This arm swings out of a remote and carries the pilot's phone. Datum: hinge axis along x; y along the arm, z toward the phone; mm.

- Remote: channel 43.2 wide, its floor 3.5 from the axis when folded; hinge seats 4.6 across, outside the channel.
- A window in that floor, 42.8 wide, opens into a well for whatever stands up near the hinge: y -6 to 25 with the arm folded, its bottom 29.5 from the axis.
- Sprung pawls at x ±26.4 to ±37.4 hold it open. They catch a rounded tip of radius 0.7, 6.3 from the axis, 129° from y.
- Phone: 65 to 80 wide, up to 240 g, so 0.13 N m at the hinge. A foam pad, 37 x 12 x 2, lies under its lower edge.
- Sliding jaw: tongue 24 x 4.5, travel 24, head at y 80 when shut. Two grooves, 6.4 wide at x ±7.3, start at y 15.
- Spring: 4.2 across, y 15 to 74 when shut, 4 to 9 N; it draws the jaw in.
- A flat cover closes the back at z -3.
- No mould slides; 100,000 a year.

The jaw and its spring need a housing, so the arm is a shallow ABS box with 1.4 mm walls, open at the back for its cover. At 42.4 mm wide it leaves 0.4 mm a side in the channel, and 0.2 mm where its hinge end dips into the window.

Near the hinge a hollow ledge rises to z 18 and carries the phone. It folds into the remote's well, which its top corner clears, as that swings 24 mm from the axis. Its recess for the pad is 1.2 mm deep and runs out at the top edge, so it needs no slide.

The hinge pins, 4.4 mm across, are moulded on. Each carries the tooth for its pawl, out to x ±33, so the detent adds no pieces. The mould's parting steps up to the pins' middle and the tips of the teeth.

Inside, two ribs guide the tongue. Two stops at y 39 stand in its grooves and end the travel after 39 - 15 = 24 mm. A lug at y 74 takes the spring's far end.

The model, in build123d:

```python
"""Phone holder."""

import math
from functools import cache
from build123d import *

def oblong(x0, x1, y0, y1, radius=0):
    return [(x0, y0, radius), (x1, y0, radius), (x1, y1, radius), (x0, y1, radius)]


def polar(radius, angle, centre=(0, 0)):
    return centre[0] + radius * math.cos(math.radians(angle)), centre[1] + radius * math.sin(math.radians(angle))


DRAFT = 0.6
SLOPE = math.tan(math.radians(DRAFT))
HOLDER_ANGLE = 41
HINGE_PIN_D = 4.4
HOLDER_HALF, HOLDER_FRONT, HOLDER_BACK, HOLDER_WALL, HOLDER_END = 21.2, 3.2, -4.4, 1.4, 80
LEDGE_Y, LEDGE_Z = 16, 18
JAW_TRAVEL = 24
TONGUE_HALF = 12
TONGUE_END = 12
SPRING_Y = 15
SPRING_L = 59
TOOTH_XS, TOOTH_R, TOOTH_TIP_R, TOOTH_ANGLE = (23.7, 33), 6.3, 0.7, 170      # a tooth on each hinge pin; its angle in the remote, with the holder open
PAD_W = 37
PAD_L = 12
PAD_RECESS = 1.2


def shifted(a, b, c, by):
    """Corner b of the run a, b, c, with both its sides moved to the left."""
    u, v = Vector(b[0] - a[0], b[1] - a[1]).normalized(), Vector(c[0] - b[0], c[1] - b[1]).normalized()
    return Vector(b[0], b[1]) + Vector(-u.Y - v.Y, u.X + v.X) * (by / (1 + u.dot(v))), u, v


def outline(corners, z=0.0, inset=0.0):
    """The sketch of an outline at height z, drawn in by inset."""
    runs = []
    for a, b, c in zip(corners[-1:] + corners[:-1], corners, corners[1:] + corners[:1]):
        corner, u, v = shifted(a, b, c, inset)
        corner += Vector(0, 0, z)
        if len(b) < 3 or not b[2]:
            runs.append([corner])
            continue
        turn = math.atan2(u.cross(v).Z, u.dot(v))
        radius, half = max(b[2] - inset * math.copysign(1, turn), 0.3), abs(turn) / 2
        reach = radius * math.tan(half)
        runs.append([corner - u * reach, corner + (v - u).normalized() * radius * (1 / math.cos(half) - 1), corner + v * reach])
    edges = []
    for run, following in zip(runs, runs[1:] + runs[:1]):
        edges += [Edge.make_three_point_arc(*run)] if len(run) == 3 else []
        edges += [Edge.make_line(run[-1], following[0])] if (run[-1] - following[0]).length > 1e-6 else []
    return Face(Wire(edges))


def inner(profile, wall):
    """A profile moved inward by wall; it then starts a little before the rim, so that it opens the shell there."""
    if not wall:
        return profile
    way = math.copysign(1, profile[-1][1] - profile[0][1])
    run = [(i, way * z) for i, z in profile]
    run.append((run[-1][0] + 10, run[-1][1]))
    lean, past = (run[1][0] - run[0][0]) / (run[1][1] - run[0][1]), abs(wall)
    moved = [shifted(a, b, c, -wall)[0] for a, b, c in zip(run, run[1:], run[2:])]
    return [(run[0][0] + wall * math.hypot(1, lean) - past * lean, way * (run[0][1] - past)), *((p.X, way * p.Y) for p in moved)]


def tub(corners, profile, wall=0.0):
    """An outline lofted along a profile; with wall, the room inside it (less than 0: its skin outside)."""
    return Solid.make_loft([outline(corners, z, inset).outer_wire() for inset, z in inner(profile, wall)], ruled=True)


def rib(corners, root, tip):
    """A drafted block that has its outline at the tip and grows toward the root."""
    return tub(corners, [(-SLOPE * abs(tip - root), root), (0, tip)])


def prism(corners, z0, z1):
    return Solid.extrude(outline(corners, z0), (0, 0, z1 - z0))


def rod(start, way, d, length):
    return Solid.make_cylinder(d / 2, length, Plane(start, z_dir=way))


HOLDER_RIM = HOLDER_BACK + HOLDER_WALL
HOLDER_CEILING = HOLDER_FRONT - HOLDER_WALL
HOLDER_PLAN = oblong(-HOLDER_HALF, HOLDER_HALF, -3.5, HOLDER_END, 0.6)
PAD_Z = HOLDER_FRONT + 1.3 + PAD_L / 2
TOOTH_TIP = polar(TOOTH_R, TOOTH_ANGLE - HOLDER_ANGLE)


@cache
def holder_body(wall=0.0):
    with BuildPart() as body:
        add(tub(HOLDER_PLAN, [(0, HOLDER_RIM), (0.08, HOLDER_FRONT)], wall))
        add(tub(oblong(0.15 - HOLDER_HALF, HOLDER_HALF - 0.15, 1.4 if wall else 0.5, LEDGE_Y - (PAD_RECESS if wall else 0), 0.6), [(0, HOLDER_RIM), (0.24, LEDGE_Z)], wall))
    return body.part


def tongue_notch():
    return rib(oblong(-TONGUE_HALF - 0.2, TONGUE_HALF + 0.2, HOLDER_END - 2, HOLDER_END + 1), HOLDER_RIM - 1, HOLDER_CEILING)


def pad_recess():      # it runs out at the ledge's edge, so that it needs no slide
    face = oblong(-PAD_W / 2 - 0.3, PAD_W / 2 + 0.3, LEDGE_Y - PAD_RECESS, LEDGE_Y + 1)
    return tub(face, [(SLOPE * (PAD_Z - z), z) for z in (PAD_Z - PAD_L / 2 - 0.3, LEDGE_Z + 1)])


def hinge_pin(side):
    """It is moulded on, and carries the detent's tooth inside the remote."""
    angle, spread = TOOTH_ANGLE - HOLDER_ANGLE, math.degrees(math.acos((HINGE_PIN_D / 2 - TOOTH_TIP_R) / TOOTH_R))
    hub, tip = (lambda turn: polar(HINGE_PIN_D / 2, angle + turn)), (lambda turn: polar(TOOTH_TIP_R, angle + turn, TOOTH_TIP))
    with BuildPart() as stud:
        with BuildSketch(Plane.YZ.offset(side * TOOTH_XS[0])):
            with BuildLine():
                Line(hub(-spread), tip(-spread))
                ThreePointArc(tip(-spread), tip(0), tip(spread))
                Line(tip(spread), hub(spread))
                ThreePointArc(hub(spread), hub(180), hub(-spread))
            make_face()
        extrude(amount=TOOTH_XS[1] - TOOTH_XS[0], dir=(side, 0, 0))
        add(rod((side * (HOLDER_HALF - 1), 0, 0), (side, 0, 0), HINGE_PIN_D, TOOTH_XS[0] - HOLDER_HALF + 1))
    return stud.part


with BuildPart() as holder:
    add(holder_body())
    add(holder_body(HOLDER_WALL), mode=Mode.SUBTRACT)
    # Hinge pins with the pads behind them, guides of the tongue and the spring's lug
    for side in (1, -1):
        add([hinge_pin(side), rib(oblong(*sorted((side * (HOLDER_HALF - 3), side * (HOLDER_HALF - 0.8))), -2.6, 2.5), HOLDER_FRONT - 0.3, HOLDER_RIM)])
    add([rib(oblong(x, x + 1.1, LEDGE_Y, HOLDER_END - 0.8), HOLDER_CEILING + 0.4, HOLDER_RIM) for x in (TONGUE_HALF + 0.25, -TONGUE_HALF - 1.35)])
    add(rib(oblong(-1.9, 1.9, SPRING_Y + SPRING_L + 0.03, SPRING_Y + SPRING_L + 2.5), HOLDER_CEILING + 0.4, HOLDER_RIM))
    # Stops that end the jaw's travel
    stop = TONGUE_END + 3 + JAW_TRAVEL
    add([prism(oblong(x - 1.5, x + 1.5, stop, stop + 2), HOLDER_CEILING - 2.6, HOLDER_CEILING + 0.4) for x in (7.3, -7.3)])
    add([tongue_notch(), pad_recess()], mode=Mode.SUBTRACT)

result = holder.part
```
